This part closes the front of a rod actuator's body and carries the bush and wiper seal of a 16 mm push rod that slides at up to 500 mm/s. Measured from the shoulder at the bottom of the body's 28 mm seat, a damper flange of 25.5 mm diameter fills the first 1.5 mm, a bush of 18 mm outside diameter and 8 mm length comes next, and a retaining ring in the body bears on the part's front face at 17 mm; the seal needs a groove of 22 mm diameter and 5 mm length, entered from the front through a 20 mm opening. In a runaway the damper pushes forward with an estimated 3.2 kN. The air is dry and dusty, and 5,000 are needed a year.

Everything here is round and shares the rod's axis, so I turn it from 6061 bar. The outside and the bush seat are cut in one chucking, which keeps the rod central in the body.

The outside is 27.97 mm, a sliding fit in the 28 mm seat. From the front, the bore has a 20 mm mouth 1.5 mm long, the 22 mm seal groove, a 1 mm land of 16.6 mm that clears the rod, the 18 mm bush seat and a 25.7 mm recess for the damper's flange. The mouth leaves a 1 mm step that holds the seal in.

The damper's push runs forward to the retaining ring through the wall round the seal's groove: 3,200 N / 234 mm² = 14 MPa, which is little for this alloy. Chamfers of 0.3 mm lead in the bush and the seal. The part is anodised, with its fits masked.

The model, in CadQuery:

```python
"""Rod cover.

z = 0 is its front face, 17 mm in front of the seat's shoulder, and +z runs to the rear.
"""

import cadquery as cq

LEAD_IN = 0.3
SLIP = 0.03
FRONT_SEAT_D, FRONT_SEAT_X = 28, 20
ROD_COVER_X = 3
ROD_COVER_L = FRONT_SEAT_X - ROD_COVER_X
SEAL_MOUTH_D, SEAL_LIP, SEAL_D, SEAL_L = 20, 1.5, 22, 5
ROD_CLEAR_D, ROD_BUSH_D, ROD_BUSH_L = 16.6, 18, 8
DAMPER_D = 25.5
DAMPER_FLANGE = 1.5
RING_PLAY = 0.2


land = ROD_COVER_L - SEAL_LIP - SEAL_L - ROD_BUSH_L - DAMPER_FLANGE

bore = (
    cq.Workplane("XY")
    .circle(SEAL_MOUTH_D / 2).extrude(SEAL_LIP)
    .faces(">Z").workplane().circle(SEAL_D / 2).extrude(SEAL_L)
    .faces(">Z").workplane().circle(ROD_CLEAR_D / 2).extrude(land)
    .faces(">Z").workplane().circle(ROD_BUSH_D / 2).extrude(ROD_BUSH_L)
    .faces(">Z").workplane().circle((DAMPER_D + RING_PLAY) / 2).extrude(DAMPER_FLANGE)
)

cover = (
    cq.Workplane("XY")
    .circle((FRONT_SEAT_D - SLIP) / 2)
    .extrude(ROD_COVER_L)
    .edges("%CIRCLE")
    .chamfer(LEAD_IN)
    .cut(bore)
)

# Lead-ins of the seal mouth and the rod bush
cover = cover.faces("<Z").edges(cq.selectors.RadiusNthSelector(0)).chamfer(LEAD_IN)
cover = (
    cover.faces("|Z").faces(">Z[-2]")
    .edges(cq.selectors.RadiusNthSelector(0))
    .chamfer(LEAD_IN)
)

result = cover
```
